Behind a motor's winding, loose leads must stay clear of the turning shaft, and two connector sockets need a seat. Take z = 0 on the winding's fences, plus toward the tail.

- Fences: tops at radius 42.5 to 44 mm, with gaps 7.5 mm wide every 30° from 15°.
- Shaft 20 mm; it is put in from the winding's side with its 35 mm rear bearing already on, which must pass through the guard. A bearing boss, 42 mm across, begins at z = 27.
- Five leads come through, at radius/angle 34.5/214°, 37/184°, 39.5/154°, 31/220° and 31/140°; the thickest is 1.6 mm.
- Stator socket: 15.6 x 20 mm, centred at x 6.2, y -31.8, long side 20° from x, from z = 2.6 to 14.0.
- Brake socket: 6.9 x 14 mm, centred at x 39, y 3.5, long side along y, from z = 6.7 to 10.9.
- Both sockets snap in by hand and have side collars 5.6 mm apart.
- Crossover wires below must be held down.
- Up to 160 °C; room 95 mm across; 6,000 a year.

A flat disc with a tube does both jobs. The disc, 90 mm across and 1.6 mm thick, covers the crossovers. The tube has a 38 mm bore, which lets the 35 mm bearing through with 1.5 mm to spare all round, and ends at z = 26, 1 mm short of the bearing boss, so no lead can reach the shaft.

PPS-GF40 takes the 160 °C, but it is stiff, so the snap hooks need length. They are 1.25 mm thick at the root. For 0.4 mm of travel the stator hooks, 12.4 mm long, strain by 1.5 × 1.25 × 0.4 / 12.4² = 0.49%. The shorter brake hooks reach 0.86%.

The hooks are 5 mm wide and sit between each socket's collars, which stops it from sliding. Two ribs under each socket set its height. Windows below the barbs let the mould form them without slides.

Three tabs, 5 mm deep, drop between the fences and fix the angle. Class H epoxy on the fence tops holds the guard down; the fences are PPS too, so both faces are plasma-treated first. The lead holes are 3 mm.

CAD program (build123d, mm):

```python
"""Lead guard."""

from math import cos, radians, sin
from build123d import *

teeth = 12
fed_teeth, phase_r, end_angle = (5, 6, 7), (34.5, 37, 39.5), 4  # first coil of each phase, radius of its crossovers, wire ends beside the tooth's middle
thermistor_r = 31
thermistor_angle = 10
guard_od, guard_id, guard_t, guard_l, guard_hole = 90, 38, 1.6, 26, 3
guard_tab, guard_tab_r = (1.6, 7.2, 5), 44  # thick, wide, high; three of them stand between the insulator's fences
hook_t, hook_w, hook_barb, hook_window = 1.1, 5, 0.5, 2.4
socket_wall = 0.9
stator_link, brake_link = (13.8, 20, 9.6), (5.1, 14, 2.5)  # plugs: wide, long, high
stator_link_at, brake_link_at = Rot(0, 0, -70) * Pos(32, 5, 8.3), Pos(39, -3.5, 8.8) * Rot(0, 0, 180)  # the sockets' mouths, on the guard


def polar(r, angle):
    return r * cos(radians(angle)), r * sin(radians(angle))


def level(z):
    return Plane.XY.offset(z)


def rearward(z):
    """A sketch plane that faces the winding (-z); its angles run the other way."""
    return Plane((0, 0, z), (1, 0, 0), (0, 0, -1))


def outline(corners, plane=Plane.XZ):
    """A closed outline; a third number rounds that corner."""
    with BuildSketch(plane) as sketch:
        with BuildLine():
            Polyline(*[c[:2] for c in corners], close=True)
        make_face()
        for corner in corners:
            if len(corner) > 2:
                fillet(sketch.vertices().sort_by_distance((*corner[:2], 0))[0], corner[2])
    return sketch.sketch


slot_angle = 180 / teeth
links = [(stator_link, stator_link_at), (brake_link, brake_link_at)]
hooks = [(place * Pos(0, -long / 2, -place.position.Z) * Rot(0, 0, turn) * Pos(wide / 2 + socket_wall + 0.1, 0), place.position.Z + high / 2 + socket_wall)
         for (wide, long, high), place in links for turn in (0, 180)]  # foot, with +x away from the socket, and height of the barb
guard_leads = [*[(r, 2 * slot_angle * t - end_angle) for t, r in zip(fed_teeth, phase_r)],
               *[(thermistor_r, 2 * slot_angle * t + side * thermistor_angle) for t, side in ((fed_teeth[0], -1), (fed_teeth[-1], 1))]]


def hook_windows():
    """The mould reaches through the guard to form the barbs."""
    with BuildPart() as windows:
        for foot, high in hooks:
            with Locations(foot * Pos(0.15, 0)):
                Box(hook_window, hook_w, high, align=(Align.MAX, Align.CENTER, Align.MIN))
    return windows.part


def hook(high):
    with BuildPart() as arm:
        for z, more in ((guard_t, 0.15), (high, 0)):
            with BuildSketch(level(z)), Locations((more, 0)):
                Rectangle(hook_t + more, hook_w + 2 * more, align=(Align.MIN, Align.CENTER))
        loft(ruled=True)
        extrude(outline([(-hook_barb, high), (hook_t, high), (hook_t, high + 2), (0.3, high + 2), (-hook_barb, high + 0.5)]), hook_w / 2, both=True)
    return arm.part


bore = guard_id / 2
with BuildPart() as guard:
    revolve(outline([(bore, 0), (guard_od / 2, 0), (guard_od / 2, guard_t), (bore + guard_t + 0.1, guard_t, 0.6), (bore + guard_t - 0.15, guard_l), (bore + 0.25, guard_l)]), Axis.Z)
    with Locations(*[polar(r, -a) for r, a in guard_leads]):
        Hole(guard_hole / 2)
    add(hook_windows(), mode=Mode.SUBTRACT)
    for foot, high in hooks:
        with Locations(foot):
            add(hook(high))
    for (wide, long, high), place in links:  # two ribs under each socket
        with BuildSketch(Plane(place * Pos(0, -long / 2, guard_t - place.position.Z))), GridLocations(0, long - 3, 1, 2):
            Rectangle(wide, 1.2)
        extrude(amount=place.position.Z - high / 2 - socket_wall - guard_t, taper=1)
    with BuildSketch(rearward(0)), PolarLocations(guard_tab_r, 3, slot_angle):
        Rectangle(*guard_tab[:2])
    extrude(amount=guard_tab[2], taper=2)

result = guard.part
```
